Between a humanoid robot's torso and pelvis there is a gap about 49 mm high. This piece closes its front half and turns with the torso, 90° each way.

Datum: the waist axis, with z = 0 at the top of the pelvis's sleeve, which doesn't turn.

- The torso's cover begins at z = 49.
- A fixed metal ring on the pelvis reaches up to z = 6. Its corners are 73 from the axis.
- The torso's front plate is 6 thick, 120 wide at its foot and 131 at z = 48, and its front face is 57 ahead of the axis. Screws for plastic, 2.9 in diameter, come through it from behind at z = 31, ±50 sideways. Their driver comes straight through 10 mm holes in the torso's rear plate.
- A brake resistor stands between the two plates, 36 to 54 to the left of the axis. Its top is at z = 33.
- A rear half meets this piece in the plane through the axis.
- Cables and cooling air pass inside, between torso and belt.
- No screws may show in front.
- 50 a year, for indoor use.

The piece turns 1 mm above a sleeve that stands still, so it must be closed underneath yet miss the fixed ring. Its floor has a round opening of 74 mm radius, which clears the ring's corners at 73 in every position.

It is 47 mm high, from z = 1 to 48, so it keeps 1 mm to the sleeve below and to the torso's cover above. I print it in PA12 powder, painted white, with 3 mm walls. The curved band with its inward rims comes out in one piece.

The upper rim is cut open inside, which lets the torso's plate, the cables and the air through and still stiffens the edge.

Two 10 mm bosses reach back to the plate and take the screws in 2.3 mm pilot holes, so the front shows none. The 3 mm wall and floor run through in front, with no arch in the lower edge. Even a low arch, with a mouth 8 mm high over the sleeve, would let a small fingertip in to the fixed ring's corners. They pass 15 mm behind the face there, 1 mm from the floor's edge, and could shear it.

At z = 31 the left screw can't be driven: the driver's line meets the brake resistor 2 mm under its top. So both bosses sit 6 mm higher, at z = 37, where a 5 mm driver passes 1.5 mm over the resistor. I ask the designer of the front and rear plates to move the holes for these screws and their driver up 6 mm to z = 37 as well.

CAD program (CadQuery, mm):

```python
"""Belt front. The brief's z = 0 is z = 1039 here, the waist axis stands at x = 0, y = 12, and the front looks toward -y."""

import math
import cadquery as cq

FAR = 400  # reach of a cut that goes right through


def paired(*spots):
    """The spots, then their mirror images in reverse: half an outline becomes a whole one."""
    return [*spots, *((-u, *rest) for u, *rest in reversed(spots))]


TRUNK_Y = 12
FRAME_Y = 51
FRAME_PLATE = 6
BELT_SCREWS = paired((50, 1076))  # the front ones' driver passes over the brake resistor


def even_sided(*rows):
    """Rows of a symmetric body, from z, half width, y from, y to and the corner cuts."""
    return tuple((z, -half, half, *rest) for z, half, *rest in rows)


WALL = 3
BELT = even_sided((1040, 96, -76, 92, 36, 30, 24, 24), (1054, 105, -83, 98, 38, 32, 24, 24), (1072, 106, -83, 99, 36, 30, 25, 25), (1087, 105, -82, 99, 32, 28, 26, 26))
SOFT = 0.25  # 0.5 is fully rounded, less leaves facets
BELT_ROOM = paired((58, -72), (91, -42), (91, 66), (70, 88))
ROOM_R = 10
BELT_HOLE = 148
BOSS_D, PILOT = 10, 2.3  # screw bosses of the covers; the pilot hole is for a 2.9 tapping screw
PILOT_DEPTH = 10


def contour(row, soft):
    """The closed curve of one row: an octagon with blended corners."""
    z, x0, x1, y0, y1, fx, fy, bx, by = row
    corners = [cq.Vector(x, y, z) for x, y in ((x0 + bx, y1), (x0, y1 - by), (x0, y0 + fy), (x0 + fx, y0),
                                               (x1 - fx, y0), (x1, y0 + fy), (x1, y1 - by), (x1 - bx, y1))]
    poles = []
    for k, c in enumerate(corners):
        a, b = c + (corners[k - 1] - c) * soft, c + (corners[(k + 1) % 8] - c) * soft
        poles += [(corners[k - 1] + c) / 2, *(a * (1 - t) ** 2 + c * (2 * t * (1 - t)) + b * t ** 2 for t in (soft / 2, 0.5, 1 - soft / 2))]
    points = [(poles[k - 1] + p * 4 + poles[(k + 1) % len(poles)]) / 6 for k, p in enumerate(poles)]
    return cq.Wire.assembleEdges([cq.Edge.makeSpline(points, periodic=True, parameters=list(range(len(points) + 1)))])


def evened(rows, count):
    """Rows at even steps, on curves that pass through the given ones and never overshoot them."""
    steps = [math.hypot(b[0] - a[0], max(abs(v - u) for u, v in zip(a[1:5], b[1:5]))) for a, b in zip(rows, rows[1:])]
    rates = [[(v - u) / h for u, v in zip(a, b)] for a, b, h in zip(rows, rows[1:], steps)]
    slopes = [rates[0], *([2 * p * q / (p + q) if p * q > 0 else 0 for p, q in zip(a, b)] for a, b in zip(rates, rates[1:])), rates[-1]]
    out = []
    for i in range(count):
        s, k = i * sum(steps) / (count - 1), 0
        while k < len(steps) - 1 and s > steps[k]:
            s, k = s - steps[k], k + 1
        t, h = s / steps[k], steps[k]
        out.append([(1 + 2 * t) * (1 - t) ** 2 * a + t * (1 - t) ** 2 * h * p + t * t * (3 - 2 * t) * b + t * t * (t - 1) * h * q
                    for a, b, p, q in zip(rows[k], rows[k + 1], slopes[k], slopes[k + 1])])
    return out


def skin(form, depth=0):
    """The form's body, or what lies deeper than depth under its surface; that runs past the open ends."""
    rows, last = [], len(form) - 1
    for k, row in enumerate(form):
        a, b = form[max(k - 1, 0)], form[min(k + 1, last)]
        sides = [row[i] + depth * math.hypot(1, (b[i] - a[i]) / (b[0] - a[0])) * (1 if i % 2 else -1) for i in range(1, 5)]
        past = depth / 10 * ((k == last) - (k == 0))
        rows.append((row[0] + past, *sides, *(cut - depth * (2 - math.sqrt(2)) for cut in row[5:])))
    return cq.Workplane(obj=cq.Solid.makeLoft([contour(row, SOFT) for row in evened(rows, 2 * len(rows))]))


FRONT_FACE = TRUNK_Y - FRAME_Y - FRAME_PLATE
floor, top = BELT[0][0], BELT[-1][0]

seats = cq.Workplane("XZ", origin=(0, FRONT_FACE, 0)).pushPoints(BELT_SCREWS)
bosses = seats.circle(BOSS_D / 2).extrude(FAR)
pilot_holes = seats.circle(PILOT / 2).extrude(PILOT_DEPTH)

# The form hollowed to a wall, with a boss from each seat out to it
hollow = (
    skin(BELT, WALL)
    .intersect(cq.Workplane("XY", origin=(0, 0, floor + WALL)).rect(2 * FAR, 2 * FAR).extrude(top - floor - 2 * WALL))
    .cut(bosses)
)

room = (
    cq.Workplane("XY", origin=(0, 0, top - 1.5 * WALL))
    .placeSketch(cq.Sketch().polygon([*BELT_ROOM, BELT_ROOM[0]]).vertices().fillet(ROOM_R))
    .extrude(1.5 * WALL)
)
hole = cq.Workplane("XY", origin=(0, TRUNK_Y, floor)).circle(BELT_HOLE / 2).extrude(WALL)
front = cq.Workplane("XY", origin=(0, TRUNK_Y - FAR, 1000)).box(2 * FAR, FAR, 100, centered=(True, False, False))

result = (
    skin(BELT)
    .cut(hollow)
    .cut(room)  # stays clear of the bosses
    .cut(hole)
    .intersect(front)
    .cut(pilot_holes)
)
```
